On top of a robot arm's shoulder, this cover closes the housing against splashes and holds a status light with a touch key; a technician takes it off to reach the wiring and must be able to put it back without tools. From the housing's rim, 92 mm outside, an 87 mm bore runs 11.5 mm down, with a groove 3 mm wide and 0.7 mm deep that starts 8.5 mm below the rim, and a 1.5 mm O-ring cord has to seal in that bore. It also carries a smoked disc of 61 x 2 mm and, beneath it, a round 50 mm circuit board with three screws on a 40 mm circle, joined to the disc by a foam pad 11 mm high when free. We need 150 a year.

Snap hooks, an O-ring groove and board posts in one piece would need a mould with slides, which 150 a year can't repay, so I print it in PA12 and paint it. The skirt is 86.6 mm across in the 87 mm bore, and its groove squeezes the 1.5 mm cord by a fifth. Four hooks, each 14 mm wide, reach 0.4 mm into the housing's groove; their backs slope at 45°, so the cap lets go when it is prised. A recess 1.2 mm deep round the foot gives the blade a hold. The disc lies in a seat 1.5 mm deep, over a 30 mm opening for the light. Three posts hold the board 10 mm under the disc, which presses the 11 mm foam pad by 1 mm and keeps the touch key in contact.

The model, in CadQuery:

```python
"""Shoulder cap."""

import cadquery as cq

BARREL = 92  # outside of the links
CAP_WALL = 2
CAP_BORE_L = 11.5
CAP_CATCH = 8.5
CAP_RIM = 2.5
CROWN_H = 17.5
DISC_D = 61
DISC_T = 2
SMALL_BOARD_PCD = 40
LIGHT_BOARD_Z = 6


def spin(profile):
    """Revolves corners (radius, z) about the z axis."""
    return cq.Workplane("XZ").polyline(profile).close().revolve(360, (0, 0, 0), (0, 1, 0))


def add_cap_skirt(cap):
    """Below z = 0: a skirt with an O-ring groove and four snap hooks, whose 45 degree backs let go when the cap is prised."""
    r = BARREL / 2 - CAP_RIM - 0.2
    skirt = spin([(r - 2.2, 0.5), (r, 0.5), (r, -1), (r - 1, -1), (r - 1, -3), (r, -3), (r, -3.9), (r - 2.2, -3.9)])
    hooks = spin([(r - 1.8, -3.5), (r, -3.5), (r, 0.15 - CAP_CATCH), (r + 0.6, -CAP_CATCH - 0.45), (r + 0.6, -CAP_CATCH - 0.8), (r - 0.2, -CAP_CATCH - 2.6), (r - 1.1, -CAP_CATCH - 2.6)])
    bar = cq.Workplane("XY").rect(BARREL, 14).extrude(-CAP_BORE_L)
    cross = bar.rotate((0, 0, 0), (0, 0, 1), 45).union(bar.rotate((0, 0, 0), (0, 0, 1), -45))
    return cap.union(skirt).union(hooks.intersect(cross))


r, seat = BARREL / 2, CROWN_H + 0.5 - DISC_T
cap = (
    spin([(r - 4.9, 0), (r - 1.2, 0), (r - 1.2, 2.5), (r, 3.5), (r, 12), (DISC_D / 2 + 0.2, CROWN_H), (DISC_D / 2 + 0.2, seat), (15, seat),
          (15, seat - CAP_WALL), (DISC_D / 2, seat - CAP_WALL), (r - 4.9, 10)])
    .edges("%CIRCLE")
    .filter(lambda e: abs(e.Center().z - 12) < 0.01)
    .fillet(5)
)
cap = add_cap_skirt(cap)

board = cq.Workplane("XY", origin=(0, 0, LIGHT_BOARD_Z)).polarArray(SMALL_BOARD_PCD / 2, 90, 360, 3)
cap = cap.union(board.circle(6.5 / 2).extrude(seat - 1 - LIGHT_BOARD_Z))  # posts of the light board
cap = cap.cut(board.circle(1.8 / 2).extrude(7))

result = cap
```
